Splashes must stay out where a flat socket panel, 144 × 68 mm, is screwed metal to metal onto a robot's cast foot. Measured from the window's centre, the casting has a 124 × 42 mm window with 8 mm corners, and round it a step of 132 × 50 mm with 12 mm corners, 1.3 mm deep. The panel's six screws lie outside that step. Design the seal that lies in it: 400 a year, opened now and then for service, to IP54.

Because the panel seats on metal, the seal has a fixed 1.3 mm to fill. A soft closed strip is enough for IP54, so I choose EPDM foam, 2 mm thick, which is squeezed by 35%. At about 6 kPa over some 1,200 mm² it pushes back with only 7 N, which a 3 mm panel won't notice.

The outline is 131.4 × 49.4 mm, 0.3 mm inside the step on every side, so that it drops in without buckling. The inside follows the window, which leaves a strip 3.7 mm wide. No screw passes through it, so it needs no holes. But the foot's face is upright and the step is open toward the window, so a plain foam ring can sag into the window or fall out whenever the panel is off. I therefore order the foam with a self-adhesive back, which goes against the casting and holds the ring in its step while the panel is off. A steel-rule die cuts both outlines in one stroke and costs little for 400 a year.

CAD program (CadQuery, mm):

```python
"""Panel gasket."""

import cadquery as cq

FOAM = 2  # self-adhesive on the face at z = 0, which goes against the casting
PANEL_WINDOW = (124, 42)
PANEL_ROUNDS = (5, 8)
PANEL_SEAL = 4  # width of the step for the panel's gasket


def panel_seal(play=0):
    """Width, height and corner radius of the step round the window."""
    rim = PANEL_SEAL - play
    return PANEL_WINDOW[0] + 2 * rim, PANEL_WINDOW[1] + 2 * rim, PANEL_ROUNDS[1] + rim


def make_panel_gasket():
    width, height, radius = panel_seal(0.3)
    window = cq.Workplane("XY").rect(*PANEL_WINDOW).extrude(FOAM).edges("|Z").fillet(PANEL_ROUNDS[1])
    return (
        cq.Workplane("XY")
        .rect(width, height)
        .extrude(FOAM)
        .edges("|Z")
        .fillet(radius)
        .cut(window)
    )


result = make_panel_gasket()
```
